Body of a 220 g desktop humanoid, used indoors; 1,000 a year. It carries the electronics and all limbs. Datum: centre of the chest's outer face, x across, y down, z to the back, in mm.

- Circuit board: underside z 6.5; screws at x −18.8 and 23.2, y ±15.5.
- Cell holder 52 × 47.5, centred, underside z 15.3; screws at (−12, −17.25) and (12, 17.25).
- Back cover: meets the rim at z 28.5; screws at (±32.3, ±20.3), seats at z 9.
- Two hip servos below, 11.5 wide, centred on x ±19: tops y 26.5, rear faces z 26.5. Rear ears seat at y 42.5, screws at z 29. Their plugs, 8.7 × 2.5 over the fin, pass rearward.
- Two shoulder servos above: outer faces x ±32, rear faces z 26.5, ears x 27 to 28.5.
- Neck bracket above: slot 11.4 wide, open rearward from z 19.1.
- Foam tape, 1 thick, holds these servos and the neck bracket to the shell.
- Each hip mounting takes 0.127 N m about z.

Posts, guides and walls in one piece justify a mould at 1,000 a year, so this is injection-moulded ABS with 1.5 mm walls.

The box is 75 × 51 mm at the chest and opens to the back with 0.5° of draft. At the holder it is 48.3 mm high inside, 0.4 mm clear on each side. Two screw posts carry the holder, and two ribs support its free corners.

The outside guides stand almost 3 mm high and run from the rim toward the chest, so they leave the mould with the box. They hold each hip servo with 0.1 mm of play a side at the rim and, through the draft, 0.24 mm at the rails' front ends, stop the shoulder servos, and fill the neck bracket's slot.

A post drops 17 mm behind each hip servo and takes its ear screw, which relieves the servo's upper face of part of the 0.127 N m. A window 4.4 mm wide lets the plug through on edge. Only the post ends and their pilot holes need a slide.

The part in CadQuery (millimetres):

```python
"""Torso shell."""

import math
import cadquery as cq

CHANNEL_AXIS = 11.5  # the neck bracket, also used in the shins: from its web to the servo's axis
STAY_W = 11  # a strip that runs through the bracket's slot in the shins
STAY_PLAY = 0.2  # of that strip in the slot
TAPE_T = 1
SERVO_L = 23
SERVO_W = 11.5
SERVO_H = 21
SERVO_NEAR = 5.5  # from the axis to the lead's end
SERVO_MID = SERVO_NEAR - SERVO_L / 2
EAR_PITCH = 28
EAR_T = 1.5
EAR_DROP = 5  # from the top to the ears' underside
TORSO_W = 75
TORSO_H = 51
TORSO_D = 30
WALL = 1.5
TORSO_CORNER = 2
CHEST_EDGE = 1.5
DRAFT = 0.5
ROOT_R = 0.6
SMALL_R = 0.4
RIM = TORSO_D - WALL
RIM_GROWTH = 2 * RIM * math.tan(math.radians(DRAFT))
BOSS_D = 4.4
PILOT_D = 1.75
PILOT_FLOOR = 1.05
POST_PITCH = (64.6, 40.6)
POST_TOP = 9
BOSS_DRAFT = 0.6
HOLDER_POST_D = 4.3
PILOT_LEAD = 0.2
REST_Y = 19.7  # two ribs carry the holder's free corners, outside the board
RIB_T = 1.2
GUIDE_H = 3  # the guides on top and underneath that place the taped parts
GUIDE_PLAY = 0.1
GUIDE_L = 16  # of the hip servos' rails
LEAD_GAP = 4.4  # between the stops of a hip servo, and on down its post: the plug passes on edge
HIP_POST_W = (11, 9)  # a post behind each hip servo takes the screw of its ear; at the root and at the ear
HIP_BOSS_L = 6
EAR_PILOT = (1.35, 4.5)  # across and deep
BOARD_X = 12.7
BOARD_Z = 6.5
BOARD_HOLES = [(x, y) for x in (-31.5, 10.5) for y in (-15.5, 15.5)]
HOLDER_Z = 15.3  # its underside in the torso; it opens to the back
HOLDER_HOLE = 2.4
HOLDER_HOLES = [(-12, -17.25), (12, 17.25)]
LEG_X = 19
CHEST_Y = -21
NECK_Y = -7
PITCH_X = 32  # the pitch servos' tops
EAR_GAP = 0.2
ANKLE_Y = -CHANNEL_AXIS - EAR_GAP - EAR_DROP
STAY_Y = ANKLE_Y + SERVO_H + TAPE_T  # its front face
SERVO_STOP = SERVO_NEAR + GUIDE_PLAY - CHEST_Y  # in the torso's frame: the face behind the hip and pitch servos
EAR_SEAT = TORSO_H / 2 + TAPE_T + SERVO_H - EAR_DROP  # the hip posts' ends
EAR_SCREW_Z = SERVO_MID + EAR_PITCH / 2 - CHEST_Y  # and the screws in them
NOTCH_W = STAY_W + 2 * STAY_PLAY  # the bracket's slot, which at the neck sits on the shell's guides
NOTCH_Y = STAY_Y - STAY_PLAY
SIDES = {-1: "right", 1: "left"}


def rounded_rect(width, height, radius):
    return cq.Sketch().rect(width, height).vertices().fillet(radius)


def shell_guides():
    """The ribs outside, each from the rim toward the chest: the wall (-1 top, 1 underside), its two edges along x, and where it ends in z."""
    rail, ear, key = SERVO_W / 2 + GUIDE_PLAY, PITCH_X - EAR_DROP, NOTCH_W / 2 - GUIDE_PLAY
    half = [
        *[(1, LEG_X + s * rail, LEG_X + s * (rail + RIB_T), RIM - GUIDE_L) for s in SIDES],  # a hip servo lies between two rails
        *[(1, LEG_X + s * LEAD_GAP / 2, LEG_X + s * (rail + RIB_T), SERVO_STOP) for s in SIDES],  # and against two stops
        (-1, PITCH_X - SERVO_H, ear - GUIDE_PLAY, SERVO_STOP),  # a pitch servo lies against two stops, with its ear between them
        (-1, ear + EAR_T + GUIDE_PLAY, PITCH_X, SERVO_STOP),
        (-1, key - RIB_T, key, NECK_Y + NOTCH_Y + 2 * GUIDE_PLAY - CHEST_Y),  # in the neck bracket's slot
    ]
    return [(wall, s * a, s * b, end) for wall, a, b, end in half for s in SIDES]


def hip_post():
    """It hangs from the underside, behind a hip servo, whose ear is screwed on its end: ear and post take most of the leg's moment off the tape."""
    root, end, boss = TORSO_H / 2 - WALL / 2, EAR_SEAT + WALL, EAR_SEAT - HIP_BOSS_L
    window = (  # the lead's window
        cq.Workplane(origin=(0, root, RIM))
        .placeSketch(rounded_rect(LEAD_GAP, 2 * (boss - root), WALL))
        .extrude(SERVO_STOP - RIM, taper=-DRAFT)
    )
    screw_boss = (
        cq.Workplane(origin=(0, boss + SMALL_R, RIM))
        .rect(BOSS_D, end - boss - SMALL_R, centered=(True, False))
        .extrude(EAR_SCREW_Z + BOSS_D / 2 - RIM, taper=DRAFT)
        .edges("|Y and >Z")
        .fillet(WALL)
    )
    beyond = cq.Workplane(origin=(0, EAR_SEAT, RIM)).box(20, 20, 20, centered=(True, False, True))
    return (
        cq.Workplane(origin=(0, 0, RIM))
        .polyline([(-HIP_POST_W[0] / 2, root), (HIP_POST_W[0] / 2, root), (HIP_POST_W[1] / 2, end), (-HIP_POST_W[1] / 2, end)])
        .close()
        .extrude(SERVO_STOP - RIM, taper=DRAFT)
        .cut(window)
        .union(screw_boss)
        .cut(beyond)
    )


def ear_pilots():
    d, depth = EAR_PILOT
    seats = cq.Workplane("XZ", origin=(0, EAR_SEAT, EAR_SCREW_Z)).pushPoints([(s * LEG_X, 0) for s in SIDES])
    pilots = seats.circle(d / 2).extrude(depth, taper=BOSS_DRAFT)
    lead_in = seats.circle(d / 2 + PILOT_LEAD).extrude(2 * PILOT_LEAD, taper=45)
    return pilots.union(lead_in)


post, pilots = hip_post(), ear_pilots()
bosses = [
    ([(BOARD_X + x, y) for x, y in BOARD_HOLES], BOSS_D, BOARD_Z, BOARD_Z),  # places, diameter, top, and where the pilot hole begins
    ([(i * POST_PITCH[0] / 2, j * POST_PITCH[1] / 2) for i in (-1, 1) for j in (-1, 1)], BOSS_D, POST_TOP, POST_TOP),
    (HOLDER_HOLES, HOLDER_POST_D, HOLDER_Z, POST_TOP),
]
rest_l = (TORSO_H - WALL) / 2 - REST_Y

shell = (
    cq.Workplane()
    .placeSketch(rounded_rect(TORSO_W, TORSO_H, TORSO_CORNER))
    .extrude(RIM, taper=-DRAFT)
    .faces("<Z")
    .edges()
    .fillet(CHEST_EDGE)
)
for wall, a, b, end in shell_guides():
    shell = shell.union(
        cq.Workplane(origin=((a + b) / 2, wall * TORSO_H / 2, RIM))
        .rect(abs(b - a), 2 * GUIDE_H)
        .extrude(end - RIM, taper=DRAFT)
    )
shell = (
    shell.faces()
    .sort(lambda face: face.Area())[-4:-2]
    .edges()
    .filter(lambda edge: CHEST_EDGE < edge.Center().z < RIM - SMALL_R and abs(edge.Center().x) < PITCH_X + RIB_T)
    .fillet(SMALL_R)  # the guides' roots
)
for s in SIDES:
    shell = shell.union(post.translate((s * LEG_X, 0, 0)))
shell = shell.cut(pilots)
shell = shell.cut(
    cq.Workplane(origin=(0, 0, RIM))
    .placeSketch(rounded_rect(TORSO_W + RIM_GROWTH - 2 * WALL, TORSO_H + RIM_GROWTH - 2 * WALL, TORSO_CORNER - WALL / 2))
    .extrude(WALL - RIM, taper=DRAFT)
)
for places, d, top, mouth in bosses:
    shell = shell.union(
        cq.Workplane(origin=(0, 0, top)).pushPoints(places).circle(d / 2).extrude(WALL - top, taper=-BOSS_DRAFT)
    )
shell = shell.union(
    cq.Workplane(origin=(0, 0, HOLDER_Z))
    .pushPoints([(x, -math.copysign(REST_Y + rest_l / 2, y)) for x, y in HOLDER_HOLES])
    .placeSketch(rounded_rect(0.6 * WALL, rest_l, SMALL_R))
    .extrude(WALL - HOLDER_Z, taper=-DRAFT)
)
shell = (  # where the ribs meet the wall
    shell.edges()
    .filter(
        lambda edge: edge.BoundingBox().zlen > HOLDER_Z / 2
        and abs(edge.Center().x) < LEG_X
        and REST_Y + rest_l / 2 < abs(edge.Center().y) < REST_Y + rest_l
    )
    .fillet(SMALL_R)
)
shell = shell.faces("|Z").sort(lambda face: face.Center().z)[1].edges().fillet(ROOT_R)
shell = shell.cut(  # the tall posts' holes are stepped
    cq.Workplane(origin=(0, 0, HOLDER_Z))
    .pushPoints(HOLDER_HOLES)
    .circle(HOLDER_HOLE / 2)
    .extrude(POST_TOP - HOLDER_Z, taper=BOSS_DRAFT)
)
for places, d, top, mouth in bosses:
    mouths = cq.Workplane(origin=(0, 0, mouth)).pushPoints(places)
    shell = shell.cut(mouths.circle(PILOT_D / 2).extrude(PILOT_FLOOR - mouth, taper=BOSS_DRAFT))
    shell = shell.cut(mouths.circle(PILOT_D / 2 + PILOT_LEAD).extrude(-2 * PILOT_LEAD, taper=45))  # lead-in
shell = shell.edges().filter(lambda edge: abs(edge.Center().z - PILOT_FLOOR) < 0.01).fillet(SMALL_R)

result = shell
```
